Three of these, 120° apart, close on a round part 55 to 65 mm across and up to 20 mm tall that stands on a table, and hold it near its base. Each hangs under a jaw pad of 24 x 10 mm, centred at radius 30 mm when closed and moving 6 mm outward; the pad has two M5 threads at radii 23 and 37 mm and a cross slot 4 mm wide and 2 mm deep between them. Screws in both threads must be reached with the gripper mounted. The grip pushes outward with up to 186 N, up to 60 times a minute, among swarf and coolant. Open, nothing may pass radius 62 mm. Make 3,000 a year.

A straight post 9 mm thick would cover part of the outer screw's head. The finger is a C instead: a 5 mm arm under the pad, a 4.5 mm leg from radius 45.5 to 50 mm, and a foot that reaches back in to radius 27 mm. Screws enter by the open side, and a 4 mm hole lets a 3 mm key through to the outer one.

The foot is 24 mm wide, 8 mm thick and hollowed to radius 33 mm. Open, the three feet form a 66 mm circle, so a 65 mm part passes; every smaller part touches their middles. A 1 mm lead-in helps it enter.

If the arm's section through the outer screw hole took the whole moment, it would see 186 x 24.5 / (4.5 x 5² / 6) = 243 MPa. Flat bar of 42CrMo4 at 30 HRC carries that well, and bends a third as much as aluminium. It is milled in one piece with its key.

The part in CadQuery (millimetres):

```python
"""Finger. The origin is the middle of the jaw's pad, 30 mm from the gripper's axis; +x points outward and +z up into the jaw."""

import math
import cadquery as cq

JAW_STROKE = 6
EDGE = 0.3
M5_CLEAR = 5.5
PAD_R = 30
PAD_L = 24
PAD_W = 10
PAD_PITCH = 14
KEY_W = 4
FINGER_H, FINGER_R, BAR_T, LEG_T = 31, 50, 5, 4.5
KEY_H, KEY_PLAY = 1.8, 0.03
GRIP_R, FOOT_R, FOOT_W, FOOT_T, FOOT_BLEND = 27, 36, 24, 8, 3
HOLLOW_R = GRIP_R + JAW_STROKE  # the open feet lie on one circle, so a part of 54.5 to 65.5 mm passes their tips and is held by their middles
FOOT_CORNER, FOOT_LEAD, LEG_EDGE = 1.5, 1, 0.5
ACCESS_D = 4  # lets a straight 3 mm key up through the foot to the outer screw
HEEL_R, HEEL_ANGLE, ARM_RISE, BEND_R = 31, 25, 1.2, 2.5
ON_BASE = (True, True, False)
FROM_LEFT = (False, True, False)
HOLLOW_X = GRIP_R - HOLLOW_R - PAD_R


def finger_side():
    """The C of the finger, seen from its side."""
    back, inside, foot = FINGER_R - PAD_R, FINGER_R - LEG_T - PAD_R, FOOT_T - FINGER_H
    heel = (FINGER_R - HEEL_R) * math.tan(math.radians(HEEL_ANGLE)) - FINGER_H
    points = [
        (-PAD_L / 2, 0), (-PAD_L / 2, -BAR_T), (inside, -BAR_T), (inside, foot + ARM_RISE), (FOOT_R - PAD_R, foot), (-PAD_L / 2, foot), (-PAD_L / 2, -FINGER_H),
        (HEEL_R - PAD_R, -FINGER_H), (back, heel), (back, -LEG_EDGE), (back - LEG_EDGE, 0),
    ]
    return (
        cq.Workplane("XZ")
        .polyline(points).close()
        .extrude(FOOT_W, both=True)
        .edges("|Y").filter(lambda e: abs(e.Center().x - inside) < 0.01)
        .fillet(BEND_R)
    )


def finger_plan(height):
    """The stem and the foot, seen from below."""
    return (
        cq.Workplane("XY")
        .box(FOOT_R - PAD_R + PAD_L / 2, FOOT_W, height, centered=FROM_LEFT)
        .translate((-PAD_L / 2, 0, 0))
        .union(cq.Workplane("XY").box(FINGER_R - PAD_R, PAD_W, height, centered=FROM_LEFT))
        .cut(cq.Workplane("XY").center(HOLLOW_X, 0).circle(HOLLOW_R).extrude(height))
        .edges("|Z")
        .filter(lambda e: abs(abs(e.Center().y) - PAD_W / 2) < 0.01 and e.Center().x < FINGER_R - PAD_R - 0.01)
        .fillet(FOOT_BLEND)
        .edges("|Z").filter(lambda e: abs(e.Center().y) > FOOT_W / 2 - 0.01)
        .fillet(FOOT_CORNER)
    )


foot_top = FOOT_T + ARM_RISE + BEND_R - FINGER_H
stem = (
    cq.Workplane("XY")
    .box(FINGER_R - PAD_R + PAD_L / 2, PAD_W, -foot_top, centered=FROM_LEFT)
    .translate((-PAD_L / 2, 0, foot_top))
)
key = (
    cq.Workplane("XY")
    .box(KEY_W - KEY_PLAY, PAD_W, KEY_H, centered=ON_BASE)
    .faces(">Z").edges("|Y").chamfer(EDGE)
)
# chamfers down the back of the leg
leg_edges = (
    cq.Workplane("XY")
    .pushPoints([(FINGER_R - PAD_R, side * PAD_W / 2) for side in (-1, 1)])
    .polygon(4, 2 * LEG_EDGE)
    .extrude(-FINGER_H)
)
# lead-in for the part
lead_in = cq.Workplane(
    obj=cq.Solid.makeCone(HOLLOW_R + FOOT_LEAD, HOLLOW_R - FOOT_LEAD, 2 * FOOT_LEAD, pnt=cq.Vector(HOLLOW_X, 0, -FINGER_H))
)
screws = cq.Workplane("XY").rarray(PAD_PITCH, 1, 2, 1).circle(M5_CLEAR / 2).extrude(-BAR_T)
access = cq.Workplane("XY").center(PAD_PITCH / 2, 0).circle(ACCESS_D / 2).extrude(-FINGER_H)

result = (
    finger_plan(foot_top + FINGER_H)
    .translate((0, 0, -FINGER_H))
    .union(stem)
    .intersect(finger_side())
    .union(key)
    .cut(leg_edges)
    .cut(lead_in)
    .cut(screws)
    .cut(access)
)
```
